- Passes the waist actuator's torque to a floating coupling disc, which turns a robot's trunk.
- Datum: underside z = 0, on the shaft axis.
- Below: a shaft with a shoulder at z = 0 and a hexagon 18.9 across flats, 11.5 long, tapped M8. A washer 32 across and 5 thick, with a countersunk screw, goes on top of the hub.
- Above: a bronze disc, 70 across and 6 thick, with a bore of 34 round the washer, lying on the hub's top at z = 12. Its notches are 12 wide and open outward from radius 21.5; two opposite ones, on X, are for this part.
- The trunk's turntable has its underside at z = 18.5. Its own two dogs reach down into the disc's notches on Y, to z = 12.5.
- Room: a bearing ring of 80 bore surrounds it.
- Torque 86 N m in both directions. The trunk reverses often, so no play may remain on the shaft.
- Six a year.

A hexagon that slides on by hand has play, and a reversing trunk would show it. So the socket is broached 19 across flats and the hub is slit on one side. The M8 screw first draws it against the shaft's shoulder; then an M5 screw, 27 from the axis, pinches it tight.

The hub is a C45 disc 70 across and 12 thick, milled with its two dogs in one piece. It stays 5 clear of the ring all round. The dogs are 11.96 wide and start at radius 26. That is 4.5 outside the notches' floors, so the disc can slide sideways and take up misalignment. They are 5.5 high in a 6 mm disc, so they can't touch the turntable. At 86 N m each carries 86/0.061 = 1.4 kN on about 47 mm², or 30 MPa.

Outside the pinch screw's head the rim is cut away flat, because a counterbore through the round rim would leave a feather edge.

The model, in CadQuery:

```python
"""Waist hub. The origin is on the shaft's axis, 85 above the hub's underside: the brief's z = 0 is z = -85 here."""

import math
import cadquery as cq

FAR = 600
M = 5
PITCH = 0.8
CLEARANCE = 5.5
CAP_HEAD = 8.5  # ISO 4762
DRILL_POINT = 0.3
AF, HUB_T = 19, 12
HUB_GAP = 1
WAIST_FACE = -86  # the waist actuator's output face, from the origin
OLDHAM_D = 70
OLDHAM_T = 6
OLDHAM_FLOAT = 0.5
DOG_W = 11.96
DOG_IN = 26
HUB_Z = WAIST_FACE + HUB_GAP
OLDHAM_Z = HUB_Z + HUB_T
SLIT_W = 1.5
SEAT, TAPPED = 9, 12  # from the slit to the head's seat, tapped depth
SPOT = (0, 27, HUB_Z + HUB_T / 2)

# Two dogs of the Oldham coupling
dog_h = OLDHAM_T - OLDHAM_FLOAT
top = cq.Workplane("XY", origin=(0, 0, OLDHAM_Z))
dogs = (
    top.circle(OLDHAM_D / 2).extrude(dog_h)
    .intersect(top.rect(2 * OLDHAM_D, DOG_W).extrude(dog_h))
    .cut(top.rect(2 * DOG_IN, OLDHAM_D).extrude(dog_h))
)

base = cq.Workplane("XY", origin=(0, 0, HUB_Z))
hub = base.circle(OLDHAM_D / 2).extrude(HUB_T).union(dogs)

# The hexagon socket, with its corners on Y
socket = base.transformed(rotate=(0, 0, 90)).polygon(6, AF / math.cos(math.pi / 6)).extrude(HUB_T)

# The pinch screw's counterbored hole on one side of the slit and its thread on the other
head_r = (CAP_HEAD + 0.5) / 2
core = round(M - PITCH + 0.01, 1)
thread_end = -SLIT_W / 2 - TAPPED
core_end = thread_end - 2 * PITCH
pinch_hole = (
    cq.Workplane("XY", origin=SPOT)
    .polyline([
        (OLDHAM_D / 2, 0),
        (OLDHAM_D / 2, head_r),
        (SEAT, head_r),
        (SEAT, CLEARANCE / 2),
        (0, CLEARANCE / 2),
        (0, M / 2),
        (thread_end, M / 2),
        (thread_end, core / 2),
        (core_end, core / 2),
        (core_end - DRILL_POINT * core, 0),
    ])
    .close()
    .revolve(360, (0, 0, 0), (1, 0, 0))
)

# The rim is cut away outside the screw's head, where the counterbore would leave a feather edge
head_step = cq.Workplane("XY", origin=(SEAT, SPOT[1], SPOT[2])).box(
    OLDHAM_D / 2 - SEAT, OLDHAM_D / 2, 3 * HUB_T, centered=(False, False, True)
)

slit = cq.Workplane("XY", origin=(0, 0, HUB_Z - 1)).box(
    SLIT_W, FAR, HUB_T + 2, centered=(True, False, False)
)

result = hub.cut(socket).cut(pinch_hole).cut(head_step).cut(slit)
```
